This piece is the frame and air cylinder of a small robot gripper; 500 are needed a year. Heights z run from its lower end, x is the jaws' opening direction and y runs across it. An arm clamps it on Ø20 h9 from z = 0 to 40, and a G1/8 fitting brings 6 bar into the lower end. A Ø15.8 piston, 22.5 long, with a 16 mm lip seal, rests at z = 11, rises 8.25 and enters from the top. Two jaws, 12.8 wide, swing outwards on Ø4.97 pins along y at x = ±7.75, z = 71, and reach down to z = 48.8, their 5 mm wide rollers to 46.4. Each pin carries 200 N, has a shoulder 22.3 from its head and ends in M3. A Ø3 × 28 dowel along y at z = 45 stops the piston's 120 N. A cable clip needs M3 at x = 3.5, z = 56 on one side. Surroundings reach 60 °C, and the robot carries the weight.

Most of this piece is round and it rides on a robot, so I turn it from 6061-T6 bar, then mill the flats, slot and holes. Anodising gives the bore a hard surface for the piston.

The Ø16 H7 bore leaves a 2 mm wall in the shank. At 6 bar its hoop stress is 0.6 × 16/(2 × 2) = 2.4 MPa. Above the bore I open the hole to Ø17, with a 15° cone between, so that the seal passes the slot's edges untouched.

The slot is 13 wide, 0.1 clear of each side of a jaw. Its bottom is a full round at z = 43.3, still 12.85 wide where the jaws' tails end. The head is 26 across its flats, which leaves cheeks 6.5 thick at the pivots.

The pivot holes are reamed to Ø5 from the front and end on a seat in the rear cheek. The pin's shoulder stops there, so tightening the M3 thread can't pinch the slot. The dowel's hole is reamed to 2.98 for a press fit and is blind at the front.

CAD program (OpenSCAD, mm):

```openscad
// Body.

$fn = 96;
eps = 0.01;

SHANK_D = 20;  // h9 once anodised: fits the 20 mm clamps of end-of-arm tooling
SHANK_L = 40;
SHANK_CHAMFER = 0.5;
HEAD_AF = 26;  // across the flats
HEAD_D = 34;  // across the corners
HEAD_TOP = 88;
DOME_R = 15;
DOME_Z = 74.7;
SHOULDER_R = 4;
SLOT_W = 13;
SLOT_Z = 43.3;
SLOT_CHAMFER = 0.3;
BORE_D = 16;  // reamed H7
BORE_FLOOR = 11;
BORE_DRILL = 15.7;
REAM_SHORT = 0.5;  // a reamer stops short of the floor
RELIEF_D = 17;  // the seal passes the slot untouched
LEAD_IN = 15;  // degrees: the cone over which it enters the bore
PORT_D = 9.728;
PORT_CHAMFER = 0.5;
PIVOT_X = 7.75;
PIVOT_Z = 71;
PIVOT_D = 5;
PIVOT_MOUTH = 6;
PIVOT_DRILL = 4.8;
PIVOT_SEAT = 9.6;  // the pin's journal bears 2.2 in the rear cheek, at 10 MPa, and its shoulder seats there
STOP_Z = 45;
STOP_D = 3;
STOP_HOLE_D = 2.98;
STOP_DRILL = 2.8;
STOP_FLOOR_Y = -12;
M3 = 3;
HOLE_CHAMFER = 0.3;
CLIP_Z = 56;
CLIP_SCREW_X = 3.5;

SHOULDER_Z = SHANK_L + (HEAD_D - HEAD_AF) / 2;
DOME_TOP_ANGLE = asin((HEAD_TOP - DOME_Z) / DOME_R);
BORE_TOP = SLOT_Z - (RELIEF_D - BORE_D) / 2 / tan(LEAD_IN);
SEAT_DEPTH = HEAD_AF / 2 + PIVOT_SEAT;

function arc(centre, r, from, to, steps = 24) =
    [for (i = [0 : steps]) let (a = from + (to - from) * i / steps) centre + r * [cos(a), sin(a)]];

// Sets a hole into the front flat; its z runs into the part.
module front(x, z) {
    translate([x, -HEAD_AF / 2, z]) rotate([-90, 0, 0]) children();
}

// The same, into the rear flat.
module rear(x, z) {
    translate([x, HEAD_AF / 2, z]) rotate([90, 0, 0]) children();
}

module hole(r, depth) {
    translate([0, 0, -eps]) cylinder(h = depth + eps, r = r);
}

// A hole with a 90 degree countersink.
module countersunk_hole(r, sink_r, depth) {
    rotate_extrude()
        polygon([[0, -eps], [sink_r + eps, -eps], [r, sink_r - r], [r, depth], [0, depth]]);
}

// A round-bottomed slot along x, open at the top.
module slot(length, r1, r2) {
    hull()
        for (z = [SLOT_Z + SLOT_W / 2, HEAD_TOP])
            translate([0, 0, z]) rotate([0, 90, 0]) cylinder(h = length, r1 = r1, r2 = r2);
}

module section() {
    polygon(concat(
        arc([HEAD_D / 2 - SHOULDER_R, SHOULDER_Z + SHOULDER_R * tan(22.5)], SHOULDER_R, 0, -45),
        [
            [HEAD_AF / 2, SHANK_L],
            [SHANK_D / 2, SHANK_L],
            [SHANK_D / 2, SHANK_CHAMFER],
            [SHANK_D / 2 - SHANK_CHAMFER, 0],
            [PORT_D / 2 + PORT_CHAMFER, 0],
            [PORT_D / 2, PORT_CHAMFER],
            [PORT_D / 2, BORE_FLOOR],
            [BORE_DRILL / 2, BORE_FLOOR],
            [BORE_DRILL / 2, BORE_FLOOR + REAM_SHORT],
            [BORE_D / 2, BORE_FLOOR + REAM_SHORT],
            [BORE_D / 2, BORE_TOP],
            [RELIEF_D / 2, SLOT_Z],
            [RELIEF_D / 2, HEAD_TOP]
        ],
        arc([HEAD_D / 2 - DOME_R, DOME_Z], DOME_R, DOME_TOP_ANGLE, 0)
    ));
}

module body() {
    difference() {
        intersection() {
            rotate_extrude() section();
            translate([-HEAD_AF / 2, -HEAD_AF / 2, -eps])
                cube([HEAD_AF, HEAD_AF, HEAD_TOP + 2 * eps]);  // four flats
        }

        // the jaws' slot
        translate([-HEAD_AF, 0, 0]) slot(2 * HEAD_AF, SLOT_W / 2, SLOT_W / 2);

        // its chamfers
        for (side = [0, 1])
            mirror([side, 0, 0])
                translate([HEAD_AF / 2 - 2 * SLOT_CHAMFER, 0, 0])
                    slot(2 * SLOT_CHAMFER + eps, SLOT_W / 2 - SLOT_CHAMFER, SLOT_W / 2 + SLOT_CHAMFER + eps);

        for (x = [-PIVOT_X, PIVOT_X])
            front(x, PIVOT_Z) {
                countersunk_hole(PIVOT_D / 2, PIVOT_MOUTH / 2, SEAT_DEPTH - REAM_SHORT);
                hole(PIVOT_DRILL / 2, SEAT_DEPTH);
                hole(M3 / 2, HEAD_AF + eps);
            }

        // for the stop pin and the clip's screw
        rear(0, STOP_Z) {
            countersunk_hole(STOP_HOLE_D / 2, STOP_D / 2 + HOLE_CHAMFER, HEAD_AF / 2 - STOP_FLOOR_Y - REAM_SHORT);
            hole(STOP_DRILL / 2, HEAD_AF / 2 - STOP_FLOOR_Y);
        }
        rear(CLIP_SCREW_X, CLIP_Z)
            countersunk_hole(M3 / 2, M3 / 2 + HOLE_CHAMFER, HEAD_AF / 2);
    }
}

body();
```
